The floor closes a sensor box from below and carries a dome camera under it. Positions are from the box's axis, heights from the lower edge of its tube.

- Tube: 150 mm square outside, with 3 mm walls. A foam gasket under its edge is squeezed to 2 mm.
- Four pillars with M4 threads hang from the box's lid at ±62, ±62. They end at height 7 and are 8 mm across flats.
- Dome camera: 390 g, 128 mm in diameter, with a flat top. M4 threads at ±25, ±25. Its plug, 13 mm in diameter, stands up in the middle. It seals on an O-ring of 84 x 1.5 mm.
- A guard ring round the camera has M4 threads at ±49.5, ±49.5.
- Camera and ring are screwed on from inside the box.
- IP65, hosed down. Ten a year.

The floor has to reach the pillars at height 7 and also lie under the gasket, so it needs steps. At ten a year I mill it from 6061 plate.

The rim is 3 mm thick under the gasket. Inside it a 142.8 mm square enters the tube with 0.6 mm of play and centres the floor. Its four corners stand 12 mm high and meet the pillars. These stop the floor, so they set the gasket's squeeze, however hard the screws are tightened.

Between the corners a cross is milled down to 6 mm. That saves weight and gives flat seats for the camera's and ring's screws. The ring's four screws pass through the floor outside the O-ring, so each needs a sealing washer under its head; the camera's lie inside the O-ring and need none. The pillar screws come from below, in seats 8 mm wide and 5 mm deep, with room for a sealing washer. The O-ring's groove is 1.15 mm deep, a squeeze of 23%. A 16 mm hole passes the plug.

The model, in FreeCAD:

```python
"""Box floor."""

import FreeCAD as App
import Part
from FreeCAD import Vector

CLEAR = {3: 3.4, 4: 4.5, 5: 5.5, 6: 6.6, 8: 9}
LEAD_IN = 0.5
O_CORD, O_GROOVE_W, O_GROOVE_DEPTH = 1.5, 2, 1.15  # O-rings: 23% squeeze, 77% fill
BOX = 150
BOX_WALL = 3
COVER_LIP = 3
COVER_STEP = 6
COVER_T = 12
COVER_PLAY = 0.6
DOME_O_RING = 84
FLOOR_SEAT_D = 8
FLOOR_SEAT = 5
COVER_POCKETS = [(BOX, 108), (108, BOX)]  # a cross, which leaves four corner lands
BOX_PILLAR_XY = 62
COLLAR_SCREW_XY = 49.5
DOME_SCREW_XY = 25
PLUG_HOLE = 16


def block(x, y, z):
    """A box between the pairs x, y and z; a single number is a size about the origin."""
    spans = [sorted(v) if isinstance(v, tuple) else (-v / 2, v / 2) for v in (x, y, z)]
    return Part.makeBox(*(b - a for a, b in spans), Vector(*(a for a, _ in spans)))


def holes(d, start, end, at=((0, 0),)):
    """Cylinders along z, from start to end."""
    return [Part.makeCylinder(d / 2, end - start, Vector(u, v, start)) for u, v in at]


def ring_groove(inner_d, outer_d, start, end):
    outer = Part.makeCylinder(outer_d / 2, end - start, Vector(0, 0, start))
    inner = Part.makeCylinder(inner_d / 2, end - start, Vector(0, 0, start))
    return outer.cut(inner)


def o_groove(bore):
    """For an O-ring of that bore, in a face at z = 0."""
    return ring_groove(bore + O_CORD - O_GROOVE_W, bore + O_CORD + O_GROOVE_W, 0, O_GROOVE_DEPTH)


def four(w, h):
    """The corners of a rectangle about the origin."""
    return [(-w / 2, -h / 2), (w / 2, -h / 2), (w / 2, h / 2), (-w / 2, h / 2)]


def spigot():
    side = BOX - 2 * (BOX_WALL + COVER_PLAY)
    body = block(side, side, (0, COVER_T))
    upright = [e for e in body.Edges if abs(e.CenterOfMass.z - COVER_T / 2) < 0.01]
    body = body.makeFillet(4, upright)
    rim = [e for e in body.Edges if e.CenterOfMass.z > COVER_T - 0.01]
    return body.makeChamfer(LEAD_IN, rim)


def box_cover():
    """z = 0 is the outer face; a low spigot and four corner lands enter the tube."""
    cover = block(BOX, BOX, (0, COVER_LIP)).fuse(spigot()).removeSplitter()
    for w, h in COVER_POCKETS:
        cover = cover.cut(block(w, h, (COVER_STEP, COVER_T)))
    return cover.removeSplitter()


pillars = four(2 * BOX_PILLAR_XY, 2 * BOX_PILLAR_XY)
floor = box_cover()
floor = floor.cut(holes(CLEAR[4], 0, COVER_T, pillars + four(2 * COLLAR_SCREW_XY, 2 * COLLAR_SCREW_XY) + four(2 * DOME_SCREW_XY, 2 * DOME_SCREW_XY)))
floor = floor.cut(holes(FLOOR_SEAT_D, 0, FLOOR_SEAT, pillars))
floor = floor.cut(o_groove(DOME_O_RING))
floor = floor.cut(holes(PLUG_HOLE, 0, COVER_T))

result = floor.removeSplitter()
Part.show(result)
```
